A small drone needs a removable cover over its electronics bay that also carries a GPS mast and a video transmitter; 400 are needed a year. From the bay's centre, with the nose toward -Y, the frame has a 125 mm round opening with six lugs, 8 mm wide, reaching in to a radius of 57 mm, each with an M2.5 thread at radius 61 mm, at 30, 90, 150 degrees and so on. The mast's foot stands at (0, -47) with four M2.5 screws 14 mm from its axis along X and Y, the front one using the lug's thread at (0, -61), while the 70 g transmitter, 54 x 25 mm, is taped on along a line through the centre, from 16 mm before it to 38 mm beyond it toward (+X, -Y) at 45 degrees, and leads must pass between cover and opening through a gap of at least 8 mm.

The cover carries little, so it is a flat disc of 1.5 mm phenolic laminate, routed to shape.

- **Disc:** 104 mm across. In the 125 mm opening that leaves 10.5 mm all round for leads.
- **Tabs:** six, 6 mm wide, reach out over the lugs to a radius of 64 mm. Each has a 2.7 mm hole for its M2.5 screw, with 1.65 mm of laminate on either side.
- **Mast holes:** only three are added, at (14, -47), (-14, -47) and (0, -33). The fourth mast screw shares the front tab's hole, so the mast is tied straight to the frame.
- **Windows:** four, between radii of 23 and 42 mm, take out weight. They leave a 46 mm centre for the transmitter's tape and a cross of spokes 14 mm wide. One spoke runs under the mast's inner screw.
- **Corners:** 2 mm radius where the tabs join the disc and 6 mm in the windows, so a small router bit reaches them all.

CAD program (build123d, mm):

```python
"""Deck."""

import math
from build123d import *

CLEAR = {2: 2.2, 2.5: 2.7, 3: 3.2, 6: 6.4}  # ISO 273 fine clearance holes
ARMS = 6
ARM_ANGLES = [360 / ARMS * k for k in range(ARMS)]
PLATE_T = 1.5
DECK_R = 52
TAB_AT = 61
TAB_W = 6
ROUTED_R = 2
DECK_WINDOW_R, DECK_SPOKE_W, DECK_WINDOW_FILLET = (23, 42), 14, 6
MAST_Y = -47
MAST_SCREW_AT = 14


def polar(r, angle):
    return r * math.cos(math.radians(angle)), r * math.sin(math.radians(angle))


def corners_between(sketch, r0, r1):
    return [v for v in sketch.vertices() if r0 < math.hypot(v.X, v.Y) < r1]


TAB_SCREWS = [polar(TAB_AT, a + 30) for a in ARM_ANGLES]
MAST_SCREWS = [(x, MAST_Y + y) for x, y in (polar(MAST_SCREW_AT, a) for a in (0, 90, 180, 270))]

with BuildSketch() as windows:
    Circle(DECK_WINDOW_R[1])
    Circle(DECK_WINDOW_R[0], mode=Mode.SUBTRACT)
    with PolarLocations(0, 2, angular_range=180):
        Rectangle(2 * DECK_R, DECK_SPOKE_W, mode=Mode.SUBTRACT)
    fillet(windows.vertices(), DECK_WINDOW_FILLET)
with BuildPart() as deck:
    with BuildSketch() as outline:
        Circle(DECK_R)
        with PolarLocations(TAB_AT - TAB_W, ARMS, 30):
            SlotCenterToCenter(2 * TAB_W, TAB_W)
        fillet([v for v in corners_between(outline, DECK_R - 0.01, DECK_R + 0.01) if abs(v.Y) > 1], ROUTED_R)
        add(windows.sketch, mode=Mode.SUBTRACT)
        with Locations(*TAB_SCREWS, *MAST_SCREWS[:3]):
            Circle(CLEAR[2.5] / 2, mode=Mode.SUBTRACT)
    extrude(amount=PLATE_T)

result = deck.part
```
